On a crawler's drive shaft, a worm has to be kept a fixed distance from its bearing.
- Shaft: 10.01 mm diameter; the part slides on from the end.
- Measured along the shaft, the worm's end face is at 0 and the bearing's inner ring begins at 9 mm.
- The inner ring's face reaches 19 mm in diameter. The outer ring stands still and must not be touched.
- Thrust: up to 1,120 N from the worm.
- It turns with the shaft, in grease, at up to 120 rpm.
- Two per machine, 200 a year.

A plain sleeve does this: 9 mm long to fill the gap, with a 10.1 mm bore that slips over the bearing seat.

I make it 16 mm outside. That bears well on the inner ring and stays 1.5 mm inside its edge all round, so it can't rub on the outer ring. Inside their chamfers the end faces measure 96 mm², and 1,120 N presses them with only 12 MPa.

Strength therefore doesn't choose the material; 303 stainless is easy to turn and part off with square ends. Small chamfers keep burrs off the two faces that set the worm's position.

CAD program (build123d, mm):

```python
"""Worm spacer. It holds a worm against the shaft's shoulder, and leads its thrust to the bearing."""

import math
from build123d import *

AXLE_Y = 87
WORM_L = 24
WORM_Y = AXLE_Y - WORM_L / 2
WORM_BEARING, WORM_BEARING_Y, WORM_SPACER_D = (10, 30, 9), 108, 16  # bearing 7200-2RS, angular contact


def broken(corners):
    """Corners (diameter, z) of a turned outline; a third number chamfers that corner."""
    points = []
    for before, corner, after in zip([corners[-1], *corners], corners, [*corners[1:], corners[0]]):
        for d, z, *_ in (before, after) if len(corner) == 3 else ():
            share = corner[2] / math.hypot((d - corner[0]) / 2, z - corner[1])
            points.append((corner[0] + (d - corner[0]) * share, corner[1] + (z - corner[1]) * share))
        points += [corner] * (len(corner) == 2)
    return points


def spin(corners, mode=Mode.ADD):
    """Revolves an outline about z."""
    with BuildSketch(Plane.XZ) as half:
        with BuildLine():
            Polyline([(d / 2, z) for d, z in broken(corners)], close=True)
        make_face()
    revolve(half.sketch, Axis.Z, mode=mode)


def ring(inner, outer, low, high, edge=0.3):
    """The outline of a plain ring with broken edges."""
    return [(inner, low, edge), (outer, low, edge), (outer, high, edge), (inner, high, edge)]


WORM_SPACER_L = WORM_BEARING_Y - WORM_Y - WORM_L
WORM_SPACER = ring(WORM_BEARING[0] + 0.1, WORM_SPACER_D, 0, WORM_SPACER_L)

with BuildPart() as spacer:
    spin(WORM_SPACER)

result = spacer.part
```
